Needed: the middle member of a toy's two-stage wheel drive, reducing 43 to 1 from a worm and then 3 to 1 to the axle. Datum: its own axis, with z 0 in the plane of the worm's axis.

- It turns on a steel pin of 1 mm, which lies loose in blind seats of 1.1 mm in the case and its cover.
- Worm: acetal, one start, module 0.3, 20 degrees, pitch diameter 2.6, axis 7.75 mm away.
- Axle gear: acetal, 24 teeth of module 0.5, 20 degrees, profile shift −0.45, axis 7.9 mm away, between z 0.95 and 3.1. Its rim overlaps the worm's wheel in side view.
- Case walls at z −0.9 and z 3.3; the part may rub on either.
- About 630 rpm, greased. Torque 9 mN·m with the toy stalled, 25 when it is pushed by hand.
- 200,000 a year.

Both gears go in one nylon moulding, which needs no joint to carry the 25 mN·m between them. Nylon pairs with acetal on both sides.

The worm's wheel has 43 teeth of module 0.3 and is 1.4 mm wide, centred on the worm. Its teeth are straight, so it draws from the mould without turning. The pinion has 8 teeth of module 0.5. So few teeth would be undercut, so I shift the profile by +0.45, which matches the axle gear's −0.45. About 1 mm of wall is left between its roots and the bore.

The piece runs from z −0.7 to 3.1, 0.2 mm short of each case wall. The bore is 1.1 mm on the 1 mm pin. A gate scar on an end face would rub on the case, so the gate stands on the floor of a dimple 0.5 mm deep.

CAD program (CadQuery, mm):

```python
"""Idler gear."""

import math
import cadquery as cq

PLAY = 0.2  # between moulded faces that run on each other
MODULE = 0.5
PINION_TEETH = 8
SHIFT = 0.45
BACKLASH = 0.12
WORM_MODULE = 0.3
WORM_WHEEL_TEETH = 43
WORM_BACKLASH = 0.08
GEAR_W = 1.4
BEARING_PLAY = 0.1
PIN_D = 1
DIMPLE_AT, DIMPLE_D, DIMPLE_DEPTH = (2.4, 0), 1.8, 0.5  # keeps the idler's gate below its running face
CASE_DEPTH = 3.3


def slope(degrees):
    return math.tan(math.radians(degrees))


def polar(r, degrees):
    return r * math.cos(math.radians(degrees)), r * math.sin(math.radians(degrees))


def gear_outline(plane, module, teeth, backlash, shift=0.0, addendum=1.0):
    """An involute wheel of 20 degrees, with a tooth along x."""
    pitch, pressure = module * teeth / 2, math.radians(20)
    base, tip, root = pitch * math.cos(pressure), pitch + module * (addendum + shift), pitch - module * (1.4 - shift)
    roll = lambda r: math.tan(math.acos(base / r)) - math.acos(base / r)
    thickness = module * (math.pi / 2 + 2 * shift * math.tan(pressure)) - backlash / 2
    half = lambda r: math.degrees(thickness / 2 / pitch + roll(pitch) - roll(max(r, base)))
    start = base if base > root + 0.05 else root
    outline = plane
    for k in range(teeth):
        mid = 360 * k / teeth
        up, down = [[polar(r, mid + way * half(r)) for r in (start, (start + tip) / 2, tip)] for way in (-1, 1)]
        outline = outline.lineTo(*up[0]) if k else outline.moveTo(*up[0])
        outline = outline.threePointArc(up[1], up[2]).lineTo(*down[2]).threePointArc(down[1], down[0])
        if start > root:
            outline = outline.lineTo(*polar(root, mid + half(root) + 0.5))
            outline = outline.lineTo(*polar(root, mid + 360 / teeth - half(root) - 0.5))
    return outline.close()


def make_idler_gear():
    wheel = gear_outline(
        cq.Workplane("XY"), WORM_MODULE, WORM_WHEEL_TEETH, WORM_BACKLASH, addendum=0.9
    ).extrude(GEAR_W / 2, both=True)
    pinion = gear_outline(
        cq.Workplane("XY").workplane(offset=GEAR_W / 2), MODULE, PINION_TEETH, BACKLASH, SHIFT, 0.78
    ).extrude(CASE_DEPTH - PLAY - GEAR_W / 2)
    dimple = (
        cq.Workplane("XY", origin=(*DIMPLE_AT, -GEAR_W / 2))
        .circle(DIMPLE_D / 2 + DIMPLE_DEPTH * slope(15))
        .extrude(DIMPLE_DEPTH, taper=15)
    )
    return (
        wheel.union(pinion)
        .faces(">Z")
        .workplane(origin=(0, 0, 0))
        .hole(PIN_D + BEARING_PLAY)
        .faces("<Z")
        .edges(cq.selectors.NearestToPointSelector((0, 0, -GEAR_W / 2)))
        .chamfer(0.2)
        .cut(dimple)
    )


result = make_idler_gear()
```
